A high-voltage cable plugs onto an ion pump's feedthrough, and its earthed shell has to be fixed there so that it can't pull off and the current has a way back. This part lies against a flange ring 34 mm across, under the heads of the six M4 screws that already hold the ring; from the port's axis they sit on a 27 mm circle, and the heads are 7 mm across. It must slip over a fixed collar of 19.5 mm. The shell has two M3 screws 44 mm apart, on a line through the axis midway between neighbouring M4 screws. It stays outside the vacuum, in room air. Allow for 400 a year.

Sharing the flange's own screws saves a separate clamp and earths the shell straight to the pump's body.

The disc is 34 mm across with a 20 mm bore. That clears the collar by 0.25 mm a side and gives the M4 heads their full seat, which runs from 10 to 17 mm off the axis. The six holes are 4.4 mm.

Two rounded ears, 8 mm wide, reach out to the shell's screws, each with an M3 thread at 22 mm from the axis. They point midway between M4 screws, so a driver reaches all eight. At 3 mm thick, the sheet gives the M3 thread six turns, and 2.5 mm of metal surround it.

304L doesn't rust and needs no paint, which would spoil the earth contact. The outline is laser cut; the holes are drilled and the ears tapped.

The model, in OpenSCAD:

```openscad
// Cable disc. It passes over the fixed collar; the cable's earthed shell is screwed to its two ears.

$fn = 96;

// CF16 flange, at the feedthrough
cf16_outside = 34;
cf16_circle = 27;
cf16_bolts = 6;
cf16_hole = 4.4;

disc_t = 3;
disc_bore = 20;
ear_x = 22;
ear_r = 4;
ear_angle = 60;
ear_screw = 3;

// Places its children evenly on a circle
module polar(radius, count, start_angle) {
    for (i = [0 : count - 1])
        rotate(start_angle + i * 360 / count)
            translate([radius, 0])
                children();
}

module bolt_circle() {
    polar(cf16_circle / 2, cf16_bolts, 180 / cf16_bolts)
        children();
}

module disc() {
    linear_extrude(disc_t)
        difference() {
            union() {
                circle(d = cf16_outside);
                hull()
                    polar(ear_x, 2, ear_angle)
                        circle(ear_r);
            }
            circle(d = disc_bore);
            bolt_circle()
                circle(d = cf16_hole);
            polar(ear_x, 2, ear_angle)
                circle(d = ear_screw);
        }
}

disc();
```
